- Needed: the wheel that compresses intake air in a car diesel's turbocharger; 100,000 a year.
- Flow about 0.15 kg/s at 1.5 bar boost; speed up to 200,000 rpm, clockwise seen from the inlet. Air leaves at about 150 °C.
- Datum: the shaft collar's end face. The shaft is 5 mm thick, and an M5 nut clamps the wheel from 26 mm ahead.
- Housing: 37 mm inlet bore, 6 mm radius into a flat diffuser that lies 4 to 7.5 mm ahead of the datum. Running gap: 0.4 mm.
- Behind the wheel, the backplate has a 50 mm recess with its floor 2.5 mm ahead of the datum. Inside 13 mm radius it falls away to 0.5 mm behind the datum.
- It must allow balancing in two planes.

Compressing to 2.5 times takes about 125 kJ/kg. A 49 mm tip gives that near 165,000 rpm and leaves speed for thin air. The inlet is 36.2 mm across, where 0.15 kg/s moves at about 136 m/s.

Six full blades start at the inlet. Six splitters start 10 mm further in, so they guide the air at the rim without crowding the mouth. If they started at 5 mm, only about 0.9 mm would be left between blades at the hub, too narrow to mill. Here it is about 1.8 mm and widens outward, so a cutter with a 2 mm ball end reaches the floor. The blades lean back toward the tip. They are about 1 mm thick at the edges and twice that at the root, so that they stay stiff under the cutter and the root is strong.

The hub is drawn out 3 mm behind the disc, into the backplate's hollow. That puts metal round the bore, where the stress is highest.

The wheel is milled from the solid, a forged and aged blank of 2618A, and turned on bore, back and contour. Tip speed at 200,000 rpm is 513 m/s. For a wheel cast in A356 I estimate 280 MPa at the bore, and that alloy yields near 200 MPa, so at full speed it could burst. 2618A is 3% denser, which makes the stress about 290 MPa, but it still yields near 300 MPa at 150 °C; the margin is thin, so samples must first be spun to burst.

The cutter's ball end leaves a 1 mm radius along the foot of each blade. The drawing must call for it, since the program leaves it out, as it does the balancing cuts.

The part in FreeCAD (millimetres):

```python
"""Compressor wheel. z runs along the shaft toward the inlet; the datum, the collar's end face, lies at z = 68. Milled from forged 2618A. Its nose and its back are cut to balance; those cuts are left out, and so is the 1 mm radius that the cutter leaves at the foot of the blades"""

import FreeCAD as App
import Part
from FreeCAD import Vector
from math import cos, degrees, radians, sin, tan


def polar(r, angle, z=0):
    return Vector(r * cos(radians(angle)), r * sin(radians(angle)), z)


def spaced(count, first):
    return [first + 360 * k / count for k in range(count)]


TIP_GAP = 0.4
STUB_D = 5
WHEEL_HUB, WHEEL_BACK, WHEEL_NOSE, WHEEL_R, INDUCER_R, WHEEL_BEND = 68, 71, 94, 24.5, 18.5, 6
SUPERBACK = [(5.5, WHEEL_HUB), (13, WHEEL_BACK, 12)]  # the hub stands out behind the disc and unloads the bore
DIFFUSER = 72
DIFFUSER_W = 3.5


def outline(points):
    """A polygon; a third number rounds that corner."""
    # drawn on the -x side, which keeps the seam of a turned face away from the first blade
    corners = [Vector(-p[0], 0, p[1]) for p in points]
    knots = []
    for i, (_, _, *radius) in enumerate(points):
        corner = corners[i]
        if radius:
            before = (corners[i - 1] - corner).normalize()
            after = (corners[(i + 1) % len(corners)] - corner).normalize()
            half = before.getAngle(after) / 2
            reach = radius[0] / tan(half)
            middle = (before + after).normalize() * (radius[0] / sin(half) - radius[0])
            knots.append([corner + before * reach, corner + middle, corner + after * reach])
        else:
            knots.append([corner])

    edges = []
    for previous, knot in zip(knots[-1:] + knots[:-1], knots):
        edges.append(Part.LineSegment(previous[-1], knot[0]).toShape())
        if len(knot) == 3:
            edges.append(Part.Arc(*knot).toShape())
    return Part.Face(Part.Wire(edges))


def turned(points):
    """Revolves an (r, z) outline about the Z axis."""
    return outline(points).revolve(Vector(0, 0, 0), Vector(0, 0, 1), 360)


WHEEL_ROWS = [(71.5, 0, 16, 2.6, 1.25), (76, -3, 16, 2.4, 1.25), (81, -11, 14, 2.2, 1.2), (86, -25, 10, 2.2, 1.4), (91, -46, 6, 2, 1.8)]  # z, twist, back-sweep, thickness at root and tip


def spline(points):
    curve = Part.BSplineCurve()
    curve.interpolate(points)
    return curve.toShape()


def blades(rows, first, shroud, count=6, hub=4.5, rim=26):
    """A compressor blade, which flares into the hub, and its copies, trimmed to clear the shroud. Its edges are square"""
    sections = []
    for z, twist, sweep_back, root, tip in rows:
        spine = [(hub + (rim - hub) * k / 4, twist + sweep_back * (k / 4) ** 2, tip + (root - tip) * (1 - k / 4) ** 2) for k in range(5)]
        left, right = ([polar(r, a + side * degrees(t / 2 / r), z) for r, a, t in spine] for side in (1, -1))
        sections.append(Part.Wire([
            spline(left),
            Part.LineSegment(left[-1], right[-1]).toShape(),
            spline(right[::-1]),
            Part.LineSegment(right[0], left[0]).toShape(),
        ]))
    blade = Part.makeLoft(sections, True, False, False, 8).cut(shroud)
    return [blade.rotated(Vector(0, 0, 0), Vector(0, 0, 1), a) for a in spaced(count, first)]


roof = DIFFUSER + DIFFUSER_W - TIP_GAP
shroud = turned([
    (INDUCER_R - TIP_GAP, 95),
    (INDUCER_R - TIP_GAP, roof, WHEEL_BEND + TIP_GAP),
    (32, roof),
    (32, 95),
])

vanes = blades(WHEEL_ROWS, 0, shroud)
vanes += blades(WHEEL_ROWS[:-2], 30, shroud)  # splitter blades, which start where the cutter fits between

back = [(STUB_D / 2, WHEEL_HUB), *SUPERBACK, (27, WHEEL_BACK)]
wheel = turned([
    *back,
    (27, DIFFUSER),
    (6.5, DIFFUSER + 1, 15),
    (5.5, WHEEL_NOSE),
    (STUB_D / 2, WHEEL_NOSE),
]).multiFuse(vanes)

base = Vector(0, 0, WHEEL_HUB)
rim = Part.makeCylinder(32, 95 - WHEEL_HUB, base).cut(Part.makeCylinder(WHEEL_R, 95 - WHEEL_HUB, base))

result = wheel.cut(rim)
Part.show(result)
```
